A small laser scanner watches the floor behind a vehicle through a slot in the rear skin, and it needs a housing that keeps the inside closed off. Distances run rearward from the vehicle's middle, heights from the floor. The skin's inner face is at 438.5 and curves forward at the corners with a 128.5 mm radius, starting 170 mm either side of centre. Its slot lies between heights 55 and 91 and ends 262 mm either side of centre, at 402.

The scanner is 38 mm square and 32 mm high, hangs from its top at 417, and has two M3 threads 14 mm either side of centre and a cable in the middle. It should see a full half circle. Inside the vehicle, a bracket reaches to 386, and the battery's handle passes above height 102. 200 a year.

To see a half circle, the scanner must stand at least as far back as the slot's ends. At 417 it is 15 mm behind them, so its view opens about 3 degrees past square on each side. The niche only has to stay out of that view.

One strip of 1.5 mm sheet steel, bent twice, forms roof, back and floor. The back's face is at 393, which leaves 5 mm behind the scanner and 5.5 mm to the bracket inside. The roof's outer face is at 92.5, below the battery's handle. Roof and floor line up with the slot's edges at 91 and 55, so no ledge stands in the beam.

The strip is 536 mm long, 6 mm past the slot at each end, and its front edges follow the skin's curve, so they can be welded to it. The back meets the skin 268 mm either side of centre and is welded to it there, which closes off the inside. A strip only as wide as the slot, 524 mm, would leave each end open by about 7 mm behind the skin, a small way in for dust. The roof has two 3.4 mm holes for the scanner's screws and a 10 mm hole for its cable. Laser and press brake make it without a special tool.

The part in build123d (millimetres):

```python
"""Scanner niche."""

from build123d import *

DOWN = (Align.CENTER, Align.CENTER, Align.MAX)
CLEAR = {3: 3.4, 4: 4.5, 5: 5.5, 6: 6.6, 8: 9.0}


def about(centres, points):
    """A pattern repeated about each centre."""
    return [(cx + x, cy + y) for cx, cy in centres for x, y in points]


def at(x=0, y=0, z=0, up=(0, 0, 1), along=None):
    """A place whose z axis points along up and whose x axis points along along."""
    return Plane((x, y, z), along or ((0, 1, 0) if abs(up[0]) > 0.99 else (1, 0, 0)), up).location


BODY_L, BODY_W, BODY_R = 880, 600, 130
SHELL_T = 1.5
SHELL_TOP = 220
NICHE_Z = 55
NICHE_H = 36
NICHE_Y = 393
SCANNER_Y = 417
SCANNER_SCREWS = [(-14, 0), (14, 0)]
SCANNER_CABLE = 10
BEND_R = 2


def blind(places, d, depth):
    """Flat-bottomed holes into the faces at these places."""
    with Locations(*places):
        Cylinder(d / 2, depth, align=DOWN, mode=Mode.SUBTRACT)


def level(points, z, up=(0, 0, 1)):
    """Places on a level face."""
    return [at(x, y, z, up) for x, y in points]


def outline(inset=0):
    """The body's plan, so far inside the covers' outer face."""
    with BuildSketch() as plan:
        RectangleRounded(BODY_W - 2 * inset, BODY_L - 2 * inset, BODY_R - inset)
    return plan.sketch


def folded(points, t):
    """The section of a sheet with square bends, from the corners of its left face."""
    face = [Vector(*p) for p in points]
    rights = [(b - a).normalized().cross(Vector(0, 0, 1)) for a, b in zip(face, face[1:])]
    back = [face[0] + rights[0] * t, *(p + (a + b) * t for p, a, b in zip(face[1:], rights, rights[1:])), face[-1] + rights[-1] * t]
    with BuildSketch() as section:
        Polygon(*face, *back[::-1], align=None)
        for p, q, a, b in zip(face[1:], back[1:], rights, rights[1:]):
            inside, outside = (p, q) if a.cross(b).Z > 0 else (q, p)
            fillet(section.vertices().sort_by_distance(inside)[0], max(BEND_R, t))
            fillet(section.vertices().sort_by_distance(outside)[0], max(BEND_R, t) + t)
    return section.sketch


NICHE_W = 536  # past the slot's ends, to where the back meets the skin

with BuildPart() as niche:
    with BuildSketch(Plane.YZ):
        add(folded([(BODY_L / 2, NICHE_Z + NICHE_H), (NICHE_Y, NICHE_Z + NICHE_H), (NICHE_Y, NICHE_Z), (BODY_L / 2, NICHE_Z)], SHELL_T))
    extrude(amount=NICHE_W / 2, both=True)
    extrude(outline(SHELL_T), amount=SHELL_TOP, mode=Mode.INTERSECT)
    roof = NICHE_Z + NICHE_H + SHELL_T
    blind(level(about([(0, SCANNER_Y)], SCANNER_SCREWS), roof), CLEAR[3], SHELL_T)
    blind(level([(0, SCANNER_Y)], roof), SCANNER_CABLE, SHELL_T)

result = niche.part
```
